We're after the hollow shaft that a robot's camera head turns on, endlessly, at up to 180° a second. Heights are from the top of the upper bearing.

Two 6804 bearings, 20 × 32 × 7, sit at −7 to 0 and −23 to −16 mm; their inner rings are 23.8 mm outside. Round them, screw heads stand 3 mm high on a 45 mm circle. A gear with a 20 mm bore rests at +8, with the head's floor and yoke stacked on it up to +21. Four M3 screws come down through the stack, 9 mm to each side and 15 mm fore and aft.

From below, a slip ring 12.5 mm across reaches up to −7, and its 6 mm rotor rod must turn with the shaft and pass out at the top. The slip ring's plate lies at −29. A knock puts 70 N sideways at +94. Ten a year.

The slip ring sets the inside and the bearings the outside, so the wall is what's left: a 14 mm bore in a 20 mm journal, 3 mm thick. The knock bends it by 70 × 97.5 = 6.8 N m at the upper bearing, about 11 MPa, so aluminium is enough. It is turned from 6061.

The bore narrows to 6.1 mm at −5, where the slip ring's rod is glued in and goes on to the top.

A 23.5 mm shoulder rests on the upper inner ring without touching the outer one. A groove just under the lower bearing takes a 20 mm circlip, so the shaft can't lift out. The shaft ends at −26, 3 mm clear of the plate.

The flange is 44 mm across and starts at +4, so it passes 1 mm above the screw heads. Its top at +8 carries the gear, and a 19.96 mm spigot centres the stack up to +20. Four M3 threads go through the flange.

The model, in CadQuery:

```python
"""Pan spindle, upright; the top of the upper bearing is at z = 209 (DECK_H + DECK_T)."""

import cadquery as cq

BEARINGS = {"6202": (15, 35, 11), "6801": (12, 21, 5), "6804": (20, 32, 7), "688": (8, 16, 5), "686": (6, 13, 5), "626": (6, 19, 6)}
CIRCLIPS = {15: (14.3, 1, 3.6), 20: (19, 1.2, 4)}  # DIN 471: groove, thickness, lug
PLAY = 0.04  # spigots, off the shaft
LEAD_IN = 0.5
WALL = 3
DECK_H = 206
DECK_T = 3
SPINDLE_Z, SPINDLE_FLANGE_D, SPINDLE_FLANGE, PAN_GEAR_H = 183, 44, 213, 217
PAN_GEAR_W = 6
WELL_H = PAN_GEAR_H + PAN_GEAR_W
YOKE_T = 4
YOKE_H = WELL_H + WALL
SLIP_RING_D = 12.5


def section(*corners):
    """Half the section of a round piece, from corners (diameter, z)."""
    return cq.Workplane("XZ").polyline([(d / 2, z) for d, z in corners]).close()


SPINDLE_TOP, RING_ROTOR_D, RING_ROTOR_Z = YOKE_H + YOKE_T - 1, 6, 204


def pan_spindle_section():
    d, (groove, clip, _), seat = BEARINGS["6804"][0], CIRCLIPS[20], SPINDLE_Z + 3
    spigot, edge = d - PLAY, 0.3
    return section(
        (SLIP_RING_D + 1.5, SPINDLE_Z),
        (d - 2 * LEAD_IN, SPINDLE_Z),
        (d, SPINDLE_Z + LEAD_IN),
        (d, seat - clip - 0.1),
        (groove, seat - clip - 0.1),
        (groove, seat),
        (d, seat),
        (d, DECK_H + DECK_T),
        (d + 3.5, DECK_H + DECK_T),
        (d + 3.5, SPINDLE_FLANGE),
        (SPINDLE_FLANGE_D - 2 * edge, SPINDLE_FLANGE),
        (SPINDLE_FLANGE_D, SPINDLE_FLANGE + edge),
        (SPINDLE_FLANGE_D, PAN_GEAR_H - edge),
        (SPINDLE_FLANGE_D - 2 * edge, PAN_GEAR_H),
        (spigot, PAN_GEAR_H),
        (spigot, SPINDLE_TOP - LEAD_IN),
        (spigot - 2 * LEAD_IN, SPINDLE_TOP),
        (RING_ROTOR_D + 0.1, SPINDLE_TOP),
        (RING_ROTOR_D + 0.1, RING_ROTOR_Z),
        (SLIP_RING_D + 1.5, RING_ROTOR_Z),
    )


YOKE_SCREWS = [(a * 9, b * 15) for a in (-1, 1) for b in (-1, 1)]

spindle = (
    pan_spindle_section()
    .revolve(360, (0, 0, 0), (0, 1, 0))
    .copyWorkplane(cq.Workplane("XY", origin=(0, 0, PAN_GEAR_H)))
    .pushPoints(YOKE_SCREWS)
    .hole(3)
)

result = spindle
```
